An outdoor box guards the linkage between three breaker poles. Design its floor and back; a lid covers top and front.

Zero: middle crank shaft, frame top. x runs toward the drive, y rearward, z up.

- **Ends:** welded plates at x = -915 and 1,401.
- **Lid:** inside faces y = ±153, z = 130; bend radius 6. M5 screws enter the back at x = -879, -304, 476, 1,296, z = 106.
- **Crank shafts:** 23.8 mm tips pass down at x = 0, ±780, shifting ±4 in y.
- **Pole noses:** enter from behind, x = -64 to 141 from each shaft, z = 10 to 110, wrapped in 10 mm foam from y = 147 to 159, squeezed by 3 at the sides.
- **Frame:** M10 at x = -504, -254, 296, 546, 1,096, y = 77.
- **Spring brackets:** M10 at x = -280.5, 499.5, 1,279.5, y = -128 and -64.

The rods' 35 kN pull compresses the floor, stiffened by a welded bar beneath. 300 yearly.

This is a strut as much as a guard, so it is 5 mm plate: S235, laser-cut, folded once, and galvanised after its end plates and bar are welded on. One fold gives an L. The front stays open, so with the lid off the linkage can be fitted from there.

The floor is 306 mm wide, to fill the lid, and 2,316 mm long. It is weakest beside a shaft, where 255 mm of width remain. If it took the whole pull without the bar, it would see 35,000 / (255 × 5) = 27 MPa of plain compression.

The back rises to z = 124, where the lid's bend begins. Its 5 mm also holds the tapped M5 threads.

Three gaps of 219 mm let the noses in. Nose and foam measure 225 mm, so each side is squeezed by 3 mm. The gaps run 15 mm into the floor, because the foam reaches down to its underside. But the floor then ends at y = 138 and the foam starts at 147. That alone would leave a slot of 9 by 219 mm under each nose, where a fingertip could get in below the moving linkage. So a 3 mm strip, 250 mm long and 30 mm wide, closes each gap from below, from y = 128 to 158, and is welded on before galvanising. It laps the floor by 10 mm and reaches 11 mm under the foam, or 7 mm if the pole stands 4 mm further back.

Shaft holes of 36 mm leave 6 mm round each tip, more than its 4 mm of shift. The M10 holes are 11 mm.

The model, in CadQuery:

```python
"""Linkage trough. With the Thrust bar under it, it is the strut that takes the pull of the rods.
Drawn in its place in the breaker: the brief's zero lies at x = -96, y = -1185, z = 2090."""

from math import cos, radians

import cadquery as cq

CLEARANCE = {4: 4.5, 5: 5.5, 6: 6.6, 8: 9, 10: 11, 12: 13.5, 16: 18, 20: 22}
FRAME_TOP = 2090
POLE_PITCH = 780
BOX_LEFT, BOX_FRONT, BOX_BACK, BOX_TOP, LID_T, LID_BEND_R, TROUGH_T = -1015, -1340, -1030, 2222, 2, 6, 5
TROUGH_FLANGE_T = 10
TROUGH_END_T = 4
TROUGH_BOLTS = [(x, -1108) for x in (-600, -350, 200, 450, 1000)]
THRUST_RELIEF = 36
LID_SCREW_X, LID_SCREW_Z = (-975, -400, 380, 1200), (2130, 2196)
NOSE_LEFT = -160
NOSE_RIGHT = 45
CRANK_X, CRANK_Y, CRANK_ARM, SWING = -96, -1185, 100, 44
NOSE_GAP = 7
NOSE_STRIP_L, NOSE_STRIP_W, NOSE_STRIP_T, NOSE_STRIP_Y = 250, 30, 3, -1042
COLLAR_AT = 65
COLLAR_T = 12
SPRING_FITTED = 355  # length of the spring between a rod's collar and its bracket
BRACKET_BOLTS = [(30, -32), (30, 32)]
ROD_Y = -1281
CAB_BACK = 1315


def thrust_holes():
    return [(CRANK_X + k * POLE_PITCH, CRANK_Y) for k in (-1, 0, 1)]


def bracket_faces():
    rod_pin_x = CRANK_X + CRANK_ARM * cos(radians(SWING / 2 - 90))
    return [rod_pin_x + k * POLE_PITCH + COLLAR_AT + COLLAR_T + SPRING_FITTED for k in (-1, 0, 1)]


def bracket_bolts():
    return [(face + x, ROD_Y + y) for face in bracket_faces() for x, y in BRACKET_BOLTS]


left, right = BOX_LEFT + TROUGH_END_T, CAB_BACK - TROUGH_FLANGE_T
front, back = BOX_FRONT + LID_T, BOX_BACK - LID_T
top = BOX_TOP - LID_T - LID_BEND_R
middle = (left + right) / 2

# A sheet folded up at its back edge; the bend's inside radius is one thickness
trough = (
    cq.Workplane("YZ", origin=(left, 0, 0))
    .polyline([
        (front, FRAME_TOP),
        (back, FRAME_TOP),
        (back, top),
        (back - TROUGH_T, top),
        (back - TROUGH_T, FRAME_TOP + TROUGH_T),
        (front, FRAME_TOP + TROUGH_T),
    ])
    .close()
    .extrude(right - left)
    .edges(cq.selectors.NearestToPointSelector((middle, back - TROUGH_T, FRAME_TOP + TROUGH_T)))
    .fillet(TROUGH_T)
    .edges(cq.selectors.NearestToPointSelector((middle, back, FRAME_TOP)))
    .fillet(2 * TROUGH_T)
)

# Nose notches, open at the top
nose_middle = (NOSE_LEFT + NOSE_RIGHT) / 2
notches = (
    cq.Workplane("XZ", origin=(0, BOX_BACK, 0))
    .pushPoints([(nose_middle + k * POLE_PITCH, (FRAME_TOP + BOX_TOP) / 2) for k in (-1, 0, 1)])
    .rect(NOSE_RIGHT - NOSE_LEFT + 2 * NOSE_GAP, BOX_TOP - FRAME_TOP)
    .extrude(LID_T + 3 * TROUGH_T)
)

# Lid screws, through the back into the trough
lid_screws = (
    cq.Workplane("XZ", origin=(0, BOX_BACK, 0))
    .pushPoints([(x, LID_SCREW_Z[1]) for x in LID_SCREW_X])
    .circle(5 / 2)
    .extrude(LID_T + TROUGH_T)
)

floor_holes = (
    cq.Workplane("XY", origin=(0, 0, FRAME_TOP))
    .pushPoints(TROUGH_BOLTS + bracket_bolts())
    .circle(CLEARANCE[10] / 2)
    .extrude(TROUGH_T)
)
thrust_reliefs = (
    cq.Workplane("XY", origin=(0, 0, FRAME_TOP))
    .pushPoints(thrust_holes())
    .circle(THRUST_RELIEF / 2)
    .extrude(TROUGH_T)
)

# Strips welded under the floor; they close the slots between the notches and the noses' foam
nose_strips = (
    cq.Workplane("XY", origin=(0, 0, FRAME_TOP))
    .pushPoints([(nose_middle + k * POLE_PITCH, NOSE_STRIP_Y) for k in (-1, 0, 1)])
    .rect(NOSE_STRIP_L, NOSE_STRIP_W)
    .extrude(-NOSE_STRIP_T)
)

result = trough.cut(notches).cut(lid_screws).cut(floor_holes).cut(thrust_reliefs).union(nose_strips)
```
